Guests' orders ride in this compartment of a delivery robot, and drinks get spilled there. Datum: floor under the robot's middle, y rearward, z up, mm.

- Holds a box 280 wide, 360 deep, 280 high. 15 kg may stand in it.
- Side walls of the frame: inner faces at x ±166. Rear brace: y 204, from z 667 to 837, with a window 250 wide and 100 high in its middle.
- A shelf carries the floor. Its top passes z 613.7 at y -212 and rises rearward by 0.6°.
- A kerb 306 long and 5 high is bonded to the bay's floor across the mouth, just ahead of y -212. It keeps spills out of the door's way.
- Fixing: M3 at x ±174, z 590 and 932, on flanges facing forward at y -163.
- A curved door slides past the front. Inside it is a rounded rectangle 372 x 450, corners 55, about the robot's axis, with 2 mm ribs on its front wall.
- Height available: z 572 to 944.
- Lamp in the back wall: 160 x 10 with round ends, at z 897, two tapping screws 180 apart, ears 8 mm behind the wall.
- 4,000 a year.

Spills rule out a box folded or glued from panels, so the bay is one deep tub, moulded in ABS with a 3.3 mm wall. Its only opening besides the mouth is the lamp's slot, high in the back.

So deep a tub must taper to leave its core. At 0.6° it shrinks from 320 mm square at the mouth to about 311 at the back, 409 mm in, which still clears the 280 mm box. The floor rises at the same angle as the shelf and lies flat on it, so the shelf bears the load. Liquid runs forward, away from the lamp, to the kerb.

Round the mouth an apron follows the door's curve and stays 2 mm off its ribs, so little can fall beside the bay. Outside it a flat flange on each side takes the M3 screws.

The melt enters in the middle of the back wall and reaches all sides evenly. The sprue's 8 mm stub stands in the brace's window. Two cored bosses beside the slot hold the lamp.

CAD program (CadQuery, mm):

```python
"""Upper liner."""

import math
import cadquery as cq

SIDES = (-1, 1)
FAR = 300  # beyond the footprint, for cuts that run right through
WALL = 3
DRAFT_ANGLE = 0.6
DRAFT = math.tan(math.radians(DRAFT_ANGLE))
SEAM = 0.5
BOSS_D, PILOT_D = 6.4, 2.3  # for 2.9 thread-forming screws
HALF_D = 239
SKIN_Y = 166
LOWER_HALF_W = 189
LOWER_HALF_D = 228
LOWER_R = 58
BAY_W, BAY_D, BAY_R = 320, 409, 18
KERB_H = 5
UPPER_BAY_Z, UPPER_BAY_H = 617, 315 + KERB_H
MOUTH_Y, NOSE_INSET = -212, 7
BAY_BACK_Y = MOUTH_Y + BAY_D
LINER_WALL, APRON_X, SPRUE_D = 3.3, 161.5, 4.5
LINER_SPLIT_Z, LINER_TOP_Z, LINER_FLANGE_X = 572, 944, 178.5
LAMP_L, LAMP_W, LAMP_DROP, LAMP_PITCH, LAMP_BOSS_H = 160, 10, 40, 180, 8
CLEAR = {3: 3.4, 4: 4.5, 5: 5.5, 6: 6.6}  # ISO 273 medium
FRAME_FRONT_Y = WALL - SKIN_Y
FLANGE_SCREW_X = 174

LINER_SCREWS = [(s * FLANGE_SCREW_X, z) for s in SIDES for z in (590, 932)]
LAMP_Z = UPPER_BAY_Z + UPPER_BAY_H - LAMP_DROP
LAMP_Y = BAY_BACK_Y + LINER_WALL + LAMP_BOSS_H


def block(x0, x1, y0, y1, z0, z1):
    """A box between two corners."""
    corner = (min(x0, x1), min(y0, y1), min(z0, z1))
    return cq.Workplane("XY", origin=corner).box(abs(x1 - x0), abs(y1 - y0), abs(z1 - z0), centered=False)


def pilot(at, length):
    """The drafted core pin of a hole for a thread-forming screw, which has its size 5 mm in."""
    return cq.Solid.makeCone(PILOT_D / 2 + 5 * DRAFT, PILOT_D / 2 - (length - 5) * DRAFT, length, at, cq.Vector(0, -1, 0))


def prism(half_w, half_d, r, z0, z1, inset=0):
    """An upright solid with round corners about the robot's axis."""
    return (
        cq.Workplane("XY", origin=(0, 0, z0))
        .rect(2 * (half_w - inset), 2 * (half_d - inset))
        .extrude(z1 - z0)
        .edges("|Z")
        .fillet(r - inset)
    )


def recess(z0, z1, inset=0):
    """The outline of the door that slides past the front."""
    return prism(LOWER_HALF_W, LOWER_HALF_D, LOWER_R, z0, z1, inset)


def bay_room(z, height, grow=0):
    """The inside of a bay, grown by a wall."""
    out = grow + (HALF_D + MOUTH_Y) * DRAFT
    outline = cq.Sketch().rect(height + 2 * out, BAY_W + 2 * out).vertices().fillet(BAY_R + out)
    return (
        cq.Workplane("ZX", origin=(0, -HALF_D, z + height / 2))
        .placeSketch(outline)
        .extrude(HALF_D + BAY_BACK_Y + grow, taper=DRAFT_ANGLE)
        .faces(">Y")
        .edges()
        .fillet(10 + grow)
    )


z = UPPER_BAY_Z
height = UPPER_BAY_H
z0 = LINER_SPLIT_Z
z1 = LINER_TOP_Z

tub = (
    block(-APRON_X, APRON_X, -HALF_D, -SKIN_Y, z0, z1)
    .cut(recess(z0, z1, NOSE_INSET + LINER_WALL))
    .union(bay_room(z, height, LINER_WALL))
    .intersect(recess(z0, z1, NOSE_INSET))
)

# ahead of the flanges the draft runs the other way
widest = BAY_W / 2 + LINER_WALL + (SKIN_Y + MOUTH_Y) * DRAFT - 0.1
for s in SIDES:
    tub = tub.cut(
        cq.Workplane("XY", origin=(0, 0, z0))
        .polyline([(s * widest, -SKIN_Y), (s * (widest - (FAR - SKIN_Y) * DRAFT), -FAR), (s * FAR, -SKIN_Y)])
        .close()
        .extrude(z1 - z0)
    )
for s in SIDES:
    tub = tub.union(block(s * (APRON_X + SEAM), s * LINER_FLANGE_X, -SKIN_Y, FRAME_FRONT_Y, z0, z1))

# the sprue is cut level with the bosses
sprue = (
    cq.Workplane("ZX", origin=(0, BAY_BACK_Y + LINER_WALL, z + height / 2))
    .circle(SPRUE_D / 2)
    .extrude(LAMP_BOSS_H, taper=1)
)
tub = tub.union(sprue).cut(bay_room(z, height))

tub = tub.cut(
    cq.Workplane("XZ", origin=(0, -SKIN_Y, 0))
    .pushPoints(LINER_SCREWS)
    .circle(CLEAR[3] / 2)
    .extrude(-12)
)

# cored screw bosses; they and their holes end at the back of the wall
for s in SIDES:
    at = cq.Vector(s * LAMP_PITCH / 2, LAMP_Y, LAMP_Z)
    boss = cq.Solid.makeCone(BOSS_D / 2, BOSS_D / 2 + LAMP_BOSS_H * DRAFT, LAMP_BOSS_H, at, cq.Vector(0, -1, 0))
    tub = tub.union(cq.Workplane(obj=boss)).cut(cq.Workplane(obj=pilot(at, LAMP_BOSS_H)))

# window for the lamp
window = (
    cq.Workplane("XZ", origin=(0, LAMP_Y, LAMP_Z))
    .slot2D(LAMP_L + 0.6, LAMP_W + 0.6)
    .extrude(2 * LAMP_BOSS_H)
)
result = tub.cut(window)
```
